An instrument cabinet in coolant mist needs a front closure that a fitter opens by hand. The cabinet's front is 400 × 320 mm. A bundle of tubes passes in front of its lowest 14 mm and must stay clear. On one upright edge there is a steel piano hinge 280 mm long; its leaf is 17.5 mm wide from the pin, and the pin lies 2.5 mm in front of the cabinet and 2.5 mm outside its end. Near the other edge goes a quarter-turn latch with a 22 mm body, flats 20 mm apart, 165 mm above the cabinet's bottom and 40 mm in from the edge. Its outer seat must be 24 mm in front of the cabinet. An 8 mm wide foam frame on the cabinet, 394 × 306 mm outside and centred at the latch's height, is to be squeezed to 5 mm. Twelve a year.

A flat sheet would bow between hinge and latch and leave the foam loose, so I fold a tray from one piece of 1.5 mm DC01. Laser cutting and folding need no tool of their own for twelve a year.

The depth follows from the latch: 24 mm to its seat less 5 mm of squeezed foam leaves 19. The end wall is then deep enough for the hinge leaf, which is welded on before powder coating, so the seam is covered too.

The tray is 400 mm wide and 300 high. Its lower edge stands 15 mm above the cabinet's, clear of the tubes. The two upright walls have lips 10 mm wide, turned inward, which press flat on the foam and stiffen the hinge and latch sides. Top and bottom walls have no lips; their plain edges press into the foam. The latch hole is Ø22.5 with flats 20.2 mm apart, so the body cannot turn.

Folding leaves a 3 × 3 mm notch at the face and a 0.2 mm slit between the walls at each of the four corners, and both would let mist in behind the foam. So I have all four corners TIG-welded shut over the full 19 mm depth, notches filled, and ground flush before powder coating, also where they meet the foam. The program shows the tray as folded, since the outline of the flat blank is unfolded from that shape; the drawing calls for the welds.

The model, in FreeCAD:

```python
"""Door.

It is drawn where it sits on the machine: z is up and y runs into the cabinet,
whose hinge end is at x = 25, its front at y = -52 and its bottom at z = 425.
"""

import FreeCAD as App
import Part
from FreeCAD import Vector
import math

PX = Vector(1, 0, 0)
PY = Vector(0, 1, 0)
PLATE_T = 25
REAR_X = 425
SHEET_T = 1.5
SHEET_R = 1.5
CORNER_GAP = 0.2
DOOR_LIP = 10
BEND_R = SHEET_R + SHEET_T
DOOR_Y, DOOR_Z = (-76, -57), (440, 740)
CABINET_L, CABINET_X = REAR_X - PLATE_T, (REAR_X + PLATE_T) / 2
DOOR_PLANE = App.Placement(Vector(CABINET_X, DOOR_Y[0], sum(DOOR_Z) / 2), App.Rotation(PX, -90))
LATCH_AT, LATCH_HOLE, LATCH_FLATS = Vector(385, DOOR_Y[0], sum(DOOR_Z) / 2), 22.5, 20.2  # the usual cut-out of a quarter-turn latch


def block(x, y, z):
    """A box between two values of x, of y and of z."""
    return Part.makeBox(x[1] - x[0], y[1] - y[0], z[1] - z[0], Vector(x[0], y[0], z[0]))


def both(half):
    return (-half, half)


class Wall:
    """A wall that is folded up from a sheet. Its outside lies at `reach` toward `angle`; `root`, `wide` and `rim` are half the widths of its bend, of itself and of its lip."""

    def __init__(self, angle, reach, high, root, wide, lip=0, rim=0):
        self.angle = angle
        self.reach = reach
        self.high = high
        self.root = root
        self.wide = wide
        self.lip = lip
        self.rim = rim


def bend(x, z, way, half):
    """A right-angle bend about the y direction: its centre at (x, z), in the quarter toward `way`."""
    centre = Vector(x, -half, z)
    a, b = Vector(way[0], 0, 0), Vector(0, 0, way[1])
    mid = (a + b) * math.sqrt(0.5)
    quarter = Part.Wire([
        Part.Arc(centre + a * BEND_R, centre + mid * BEND_R, centre + b * BEND_R).toShape(),
        Part.LineSegment(centre + b * BEND_R, centre + b * SHEET_R).toShape(),
        Part.Arc(centre + b * SHEET_R, centre + mid * SHEET_R, centre + a * SHEET_R).toShape(),
        Part.LineSegment(centre + a * SHEET_R, centre + a * BEND_R).toShape(),
    ])
    return Part.Face(quarter).extrude(Vector(0, 2 * half, 0))


def folded(plane, x, y, walls):
    """A sheet on the plane with its walls."""
    sheet = block(x, y, (0, SHEET_T))
    pieces = []
    for wall in walls:
        edge = wall.reach - BEND_R
        strips = [
            bend(edge, BEND_R, (1, -1), wall.root),
            block((wall.reach - SHEET_T, wall.reach), both(wall.wide), (BEND_R, wall.high - BEND_R if wall.lip else wall.high)),
        ]
        if wall.lip:
            strips.append(bend(edge, wall.high - BEND_R, (1, 1), wall.rim))
            strips.append(block((wall.reach - wall.lip, edge), both(wall.rim), (wall.high - SHEET_T, wall.high)))
        pieces += [s.rotated(Vector(0, 0, 0), Vector(0, 0, 1), wall.angle) for s in strips]
    return sheet.multiFuse(pieces).removeSplitter().transformed(plane.toMatrix())


DOOR_DEPTH = DOOR_Y[1] - DOOR_Y[0]
DOOR_H = DOOR_Z[1] - DOOR_Z[0]
DOOR_WALLS = [*[Wall(a, DOOR_H / 2, DOOR_DEPTH, CABINET_L / 2 - BEND_R, CABINET_L / 2 - SHEET_T - CORNER_GAP) for a in (90, 270)],
              *[Wall(a, CABINET_L / 2, DOOR_DEPTH, DOOR_H / 2 - BEND_R, DOOR_H / 2, DOOR_LIP, DOOR_H / 2 - SHEET_T - CORNER_GAP) for a in (0, 180)]]

# The tray as folded; its four corners are then TIG-welded shut over the full depth, and ground flush before powder coating.
shell = folded(DOOR_PLANE, both(CABINET_L / 2 - BEND_R), both(DOOR_H / 2 - BEND_R), DOOR_WALLS)
latch = Part.makeCylinder(LATCH_HOLE / 2, SHEET_T, LATCH_AT, PY).common(
    Part.makeBox(LATCH_FLATS, SHEET_T, LATCH_FLATS, LATCH_AT - Vector(LATCH_FLATS / 2, 0, LATCH_FLATS / 2)))

result = shell.cut(latch)
Part.show(result)
```
